Sizes in mm, ahead of the motor shield's face, on the shaft axis.
- Job: contain the spinning water ring of a vacuum pump and carry its cover.
- Shield: Ø124 spigot, 7.5 long; four M8 threads on Ø100, 45° off the top.
- Impeller: Ø146, from 37.8 to 122.8, 2,880 rpm. The ring needs a Ø172 bore, centred 11 above the shaft.
- Port plate: Ø183.9, face at 123, 0.2 from the impeller. No rubber may set that gap.
- Cover: Ø184 H7 bore about the ring's centre, rim at 112.2; five M8 bolts on Ø208, one on top. A rubber ring, Ø185 inside and 4 wide, seals it.
- Shaft seal: Ø43 H8 seat, floor at 7; shaft Ø28. Leakage must fall out before the motor's bearing.
- Load: 3 bar of water, tested at 4.
- Contents: water and non-aggressive wet gas, up to 70 °C.
- 3,000 a year.

Two centres rule this part: shaft seal and shield lie on the shaft, chamber and cover 11 mm above it. Sand-cast grey iron suits the number, and the gas doesn't attack it.

- **Chamber:** the bore clears the impeller by 2 mm at the bottom and 24 mm at the top. Its wall is about 6 mm at the thinnest; at 4 bar that means 0.4 × 86 / 6 = 6 MPa.
- **Spigot:** it carries the chamber 12 mm past the rim, into the cover. The port plate bears on its end, metal on metal, and the rubber ring lies outside on the rim. So the rubber has no say in the 0.2 mm gap.
- **Shield screws:** the drum hides them from outside, so they go in through the chamber's floor. They are sunk 21 mm, which leaves room for a threaded plug over each to keep it dry.
- **Neck:** slots 10 mm wide, at both sides and underneath, let seal leakage out ahead of the bearing.

The part in build123d (millimetres):

```python
"""Casing. The origin is on the shaft's axis, level with the rim that faces the cover; z is up.
x runs toward the motor, whose shield's face is at x = 111, so a place that the brief puts s ahead of that face is at x = 111 - s."""

import math
from build123d import *

FOOT_ALONG = 140
SPIGOT_PLAY, PLATE_PLAY = 0.04, 0.1                               # of what centres the shaft, and in the cover's recess
CAST_FILLET, LEAD_IN = 3, 0.5
EDGE_BREAK = 0.5
CLEAR = {4: 4.5, 5: 5.5, 6: 6.6, 8: 9, 10: 11}
DRILL_POINT = math.tan(math.radians(20)) / 2                      # of a 140 degree drill, in diameters
G38 = (16.66, 1.337, 15.25)
SEAL_SEAT_D = 43
SEAL_SEAT_L = 7.5
SEAL_HEAD_L = 26.5
FRAME_X, FRAME_L = FOOT_ALONG / 2, 214
FRONT_X = FRAME_X - FRAME_L / 2
SPIGOT_D = 124
SHIELD_L = 69
CASING_SCREW_ANGLES = (45, 135, 225, 315)
CASING_SCREW_R = 50
ECCENTRIC = 11
CASING_L, NECK_R, NECK_LIP = 111, 67, 6
NECK_ROOT_R, NECK_TURNED_L = 69.5, 30                             # as cast; the rest is turned true to the recess
CASING_X = FRONT_X - SHIELD_L - CASING_L
RIM_R, RIM_L, DRUM_R, DRUM_END_R, DRUM_L = 101.5, 8, 93.5, 92, 81
HEAD_ANGLES, HEAD_BOLT_R = (0, 72, 144, 216, 288), 104
HEAD_LUG_R = 116
HEAD_LUG_TIP = 22
HEAD_LUG_ROOT = 32
CASING_LUG_L = 15.5
NECK_NOTCH, LEAK_SLOT_W, LEAK_SLOT_L, LEAK_ANGLES = 54, 10, 9, (90, 180, 270)
CHAMBER_D, CHAMBER_L, SEAL_ROOM_R, NECK_WALL = 172, 74, 29, 7
CASING_SCREW_SINK = 21
CASING_PLUG_TAP_L = 13
CASING_SPIGOT_L = 12                                              # carries the chamber on into the cover; the port plate bears on its end, so no gasket sets the impeller's gap
COVER_FACE_R = 90
PLATE_D = 184
PLATE_T = 10
PLATE_X = CASING_X - CASING_SPIGOT_L - PLATE_T
AXIAL_GAP = 0.2
IMPELLER_X = PLATE_X + PLATE_T + AXIAL_GAP
IMPELLER_W = 85
HUB_RECESS = 4
SHIM_T = 0.8
SHOULDER_X = IMPELLER_X + IMPELLER_W - HUB_RECESS + SHIM_T
SEAL_D = 28
SEAL_FLOOR_X = SHOULDER_X + SEAL_HEAD_L + SEAL_SEAT_L
AFT = (1, 0, 0)
UP = (0, 0, 1)


def polar(angle, r, side=0):
    """y and z of a place r from the axis, and side across that radius."""
    a = math.radians(angle)
    return -r * math.sin(a) + side * math.cos(a), r * math.cos(a) + side * math.sin(a)


def head_polar(angle, r, side=0):
    """The same about the casing's centre."""
    y, z = polar(angle, r, side)
    return y, z + ECCENTRIC


def across(x):
    """The plane square to the shaft at x."""
    return Plane.YZ.offset(x)


def outline(points, plane=Plane.XY):
    """A face through corners (u, v) or (u, v, radius)."""
    if sum(a[0] * b[1] - a[1] * b[0] for a, b in zip(points, [*points[1:], points[0]])) < 0:
        points = points[::-1]
    with BuildSketch(plane) as face:
        Polygon(*[p[:2] for p in points], align=None)
        for p in points:
            if len(p) > 2:
                fillet(face.vertices().sort_by_distance((*p[:2], 0))[0], p[2])
    return face.sketch


def turn_x(points, at=(0, 0), mode=Mode.ADD):
    """Revolves corners (x, r) about the line along x through y, z."""
    revolve(outline(points, Plane((0, *at), x_dir=AFT, z_dir=UP)), Axis((0, *at), AFT), mode=mode)


def bore(at, along, d, depth, point=False):
    """A hole from a face, flat-bottomed or ending in the drill's point."""
    mouth = Plane(at, z_dir=along)
    section = outline([(0, 0), (d / 2, 0), (d / 2, depth), (0, depth + DRILL_POINT * d * point)], Plane(at, x_dir=mouth.x_dir, z_dir=-mouth.y_dir))
    revolve(section, Axis(at, along), mode=Mode.SUBTRACT)


def spigot(d, end, shoulder, play=SPIGOT_PLAY):
    """Corners (x, r) of a centring spigot, from its chamfered end to its shoulder."""
    r, way = (d - play) / 2, math.copysign(1, shoulder - end)
    return [(end, r - LEAD_IN), (end + way * LEAD_IN, r), (shoulder, r)]


def seat(d, mouth, floor, lead=LEAD_IN):
    """Corners (x, r) of a bored seat, from its chamfered mouth to its floor."""
    return [(mouth, d / 2 + LEAD_IN), (mouth + math.copysign(lead, floor - mouth), d / 2), (floor, d / 2)]


def to_axis(profile):
    return [(profile[0][0], 0), *profile, (profile[-1][0], 0)]


def rims(part, axis, *places):
    """The outer edges of the faces that lie square to an axis at these places."""
    faces = part.faces().filter_by(axis)
    return ShapeList(edge for at in places for face in faces.filter_by_position(axis, at - 0.01, at + 0.01) for edge in face.outer_wire().edges())


def lug(plane, angle, root_r, root, tip_r, tip, place=polar, radius=2.5):
    """The tapered section of a bolt lug."""
    return outline([place(angle, root_r, -root / 2), place(angle, root_r, root / 2),
                    (*place(angle, tip_r, tip / 2), radius), (*place(angle, tip_r, -tip / 2), radius)], plane)


def head_lugs(plane):
    """The five lugs on the rims of casing and cover."""
    return Sketch() + [lug(plane, angle, COVER_FACE_R - 2, HEAD_LUG_ROOT, HEAD_LUG_R, HEAD_LUG_TIP, head_polar, 3) for angle in HEAD_ANGLES]


def cast_lugs(length, draft):
    """The lugs from the rim to their rounded ends."""
    with BuildPart() as lugs:
        extrude(head_lugs(across(0)), length, taper=draft)
        fillet(lugs.edges().group_by(Axis.X)[-(length > 0)], 2)
    return lugs.part


HEAD_BOLTS = [head_polar(angle, HEAD_BOLT_R) for angle in HEAD_ANGLES]
CASING_SCREWS = [polar(angle, CASING_SCREW_R) for angle in CASING_SCREW_ANGLES]
SEAL_FLOOR, NECK_END = SEAL_FLOOR_X - CASING_X, CASING_L + NECK_LIP
SEAL_MOUTH, SEAL_BOSS_END = SEAL_FLOOR - SEAL_SEAT_L + 0.5, SEAL_FLOOR + 3
CHAMBER = [*seat(CHAMBER_D, -CASING_SPIGOT_L, CHAMBER_L)[:2], (CHAMBER_L, CHAMBER_D / 2, 1.2)]
SEAL_ROOM = [(CHAMBER_L, SEAL_ROOM_R), (SEAL_MOUTH, SEAL_ROOM_R - 1, 2), *seat(SEAL_SEAT_D, SEAL_MOUTH, SEAL_FLOOR, 1.5), (SEAL_FLOOR, SEAL_D / 2 + 2.5),
             (CASING_L, SEAL_D / 2 + 2.5)]
NECK_RECESS = seat(SPIGOT_D, NECK_END, CASING_L)
CASING_SPIGOT = spigot(PLATE_D, -CASING_SPIGOT_L, 0, PLATE_PLAY)
NECK = [(NECK_END, NECK_R), (NECK_END - NECK_TURNED_L, NECK_R, 1.2), (NECK_END - NECK_TURNED_L, NECK_ROOT_R)]


def casing_body():
    """Spigot, drum, lugs and neck, before they are bored."""
    with BuildPart() as hollow:
        # Leakage room in the neck: four pockets round the seal boss, between the screw ribs
        with BuildSketch(across(NECK_END)) as pockets:
            Circle(NECK_R - NECK_WALL)
            Circle(SEAL_ROOM_R + 5.5, mode=Mode.SUBTRACT)
            for angle in CASING_SCREW_ANGLES[:2]:
                Rectangle(24, 2 * NECK_R, rotation=angle, mode=Mode.SUBTRACT)
            fillet(pockets.vertices(), 5)
        extrude(amount=DRUM_L - NECK_END, taper=2)
        fillet(hollow.edges().group_by(Axis.X)[0], CAST_FILLET)
        turn_x(to_axis([(NECK_END, SEAL_ROOM_R + 9), (SEAL_BOSS_END, SEAL_ROOM_R + 8.5, 2)]))
    with BuildPart() as casing:
        turn_x(to_axis([*CASING_SPIGOT, (0, RIM_R), (RIM_L, RIM_R - 0.3, 2), (RIM_L + 3.5, DRUM_R, 3), (DRUM_L, DRUM_END_R, 4)]), (0, ECCENTRIC))
        add(cast_lugs(CASING_LUG_L, 1.5))
        fillet(casing.edges(Select.NEW), CAST_FILLET)
        turn_x(to_axis([(DRUM_L - 2, NECK_ROOT_R + 5), (DRUM_L, NECK_ROOT_R + 5), (DRUM_L, NECK_ROOT_R + 0.2, 3), *NECK[::-1]]))
        add(hollow.part, mode=Mode.SUBTRACT)
    return casing.part


with BuildPart() as casing:
    add(casing_body())
    chamfer(rims(casing, Axis.X, 0, NECK_END - NECK_TURNED_L, NECK_END), EDGE_BREAK)
    turn_x(to_axis(CHAMBER), (0, ECCENTRIC), Mode.SUBTRACT)
    turn_x(to_axis(SEAL_ROOM + NECK_RECESS[::-1]), mode=Mode.SUBTRACT)
    # Notches and leakage slots at both sides, and a slot underneath
    with BuildSketch(across(CASING_L)):
        Rectangle(3 * NECK_R, NECK_NOTCH)
    extrude(amount=NECK_LIP, mode=Mode.SUBTRACT)
    for angle in LEAK_ANGLES:
        with BuildSketch(Plane((NECK_END, *polar(angle, NECK_R + 2)), x_dir=AFT, z_dir=(0, *polar(angle, 1)))):
            SlotOverall(2 * (NECK_LIP + LEAK_SLOT_L), LEAK_SLOT_W)
        extrude(amount=-2 * NECK_WALL, mode=Mode.SUBTRACT)
    for at in CASING_SCREWS:
        bore((CHAMBER_L, *at), AFT, CLEAR[8], CASING_L - CHAMBER_L)
        bore((CHAMBER_L, *at), AFT, G38[2], CASING_SCREW_SINK)
        bore((CHAMBER_L, *at), AFT, G38[0], CASING_PLUG_TAP_L)
    for at in HEAD_BOLTS:
        bore((0, *at), AFT, 8, CASING_LUG_L)

result = casing.part
```
